Please design the finger of a two-finger robot hand for household things. It must get under a sheet of card or a folded towel, so its tip has to be thin.

Two links, each 10 mm thick with eyes of 4 mm radius, hold the finger parallel as it opens. Datum: the first link's pivot. The second pivot is 12 mm further from the other finger and 20 mm back toward the palm. Both turn on 4 mm pins that must stay fast in the finger. The links swing from 7 degrees inward to 75 outward. A soft pad, 26 mm long, 11 wide and 2 thick, is bonded on; its gripping face lies 5 mm from the first pivot, toward the other finger, and it ends at the tip, 42 mm out.

The grip reaches 250 N, at worst all at the tip. Crumbs and wet hands' work are normal. 800 a year.

The finger is two things in one: a clevis for the links and a thin blade for the pad. I mill it from 6061 plate, 16 mm thick, and anodise it black.

The blade is 12 mm wide, just more than the pad. It tapers from about 6 mm at its root to 2.5 mm at the tip, so pad and tip together slide under things at 4.5 mm. With all 250 N at the tip, the worst place is some 17 mm down, where it is 5 mm thick: 250 x 17 x 6 / (12 x 5²) = 85 MPa. That is well below yield, so the taper costs no strength.

The clevis has a 10.2 mm slot, which guides the 10 mm links with 0.1 mm a side and leaves two cheeks of 2.9 mm. It ends 2 mm beyond the first link's eye, so the eye turns freely. The pin holes are reamed 0.02 mm under size in both cheeks; the pins press in there and the links turn on them. The slot is cut last, so that the blank is still stiff for reaming.

The part in build123d (millimetres):

```python
"""Finger. A slim blade on a clevis for the two links."""

from itertools import pairwise
from build123d import *

Y = Vector(0, 1, 0)
BOTH = (-1, 1)
CUT = Mode.SUBTRACT
INNER_PIVOT = (11, 104)
OUTER_PIVOT = (23, 84)
FINGER_L = 42
LINK_T, EYE_R, PIN_D, FINGER_W, PAD_X, PAD = 10, 4, 4, 16, 5, (11, 26, 2)
FINGERTIP = (2.5, 12)  # thick, wide


def outline(points):
    """A face through corners (x, y) or (x, y, radius)."""
    if sum(a[0] * b[1] - b[0] * a[1] for a, b in pairwise([*points, points[0]])) < 0:
        points = points[::-1]
    with BuildSketch() as sketch:
        Polygon(*[p[:2] for p in points], align=None)
        for x, y, radius in [p for p in points if len(p) == 3]:
            fillet(sketch.vertices().sort_by_distance((x, y, 0))[0], radius)
    return sketch.sketch


def prism(plane, points, amount, mode=Mode.ADD, both=False):
    extrude(plane * outline(points), amount, dir=plane.z_dir, both=both, mode=mode)


def brick(xs, ys, zs):
    return Solid.make_box(*(abs(b - a) for a, b in (xs, ys, zs)), Plane((min(xs), min(ys), min(zs))))


def block(xs, ys, zs, mode=Mode.ADD):
    add(brick(xs, ys, zs), mode=mode)


def rods(points, way, d, length, frame=Location()):
    return [frame * Solid.make_cylinder(d / 2, length, Plane(Vector(p), z_dir=way)) for p in points]


def drill(points, way, d, depth, frame=Location()):
    """Holes from those points, along a way."""
    add(rods(points, way, d, depth, frame), mode=CUT)


def on_side(points, y):
    return [(x, y, z) for x, z in points]


HEEL_PIVOT = OUTER_PIVOT[0] - INNER_PIVOT[0], OUTER_PIVOT[1] - INNER_PIVOT[1]

face, (hx, hz), (thick, wide), root = PAD[2] - PAD_X, HEEL_PIVOT, FINGERTIP, FINGER_L - PAD[1]
with BuildPart() as finger:
    prism(Plane.XZ, [(face, FINGER_L), (face + thick, FINGER_L, 1.5), (3, root + 2, 10), (8, 9, 8), (hx + 6, hz - EYE_R, 3.5), (hx - 2.5, hz - EYE_R, 3.5),
                     (-EYE_R, -1.5, 4), (-EYE_R, 9), (face, 13, 8)], FINGER_W / 2, both=True)
    block((-10, 30), (-LINK_T / 2 - 0.1, LINK_T / 2 + 0.1), (-40, EYE_R + 2), CUT)
    for s in BOTH:
        block((-10, 30), (s * wide / 2, s * FINGER_W), (root, FINGER_L), CUT)
    drill(on_side([(0, 0), HEEL_PIVOT], FINGER_W / 2), -Y, PIN_D - 0.02, FINGER_W)

result = finger.part
```
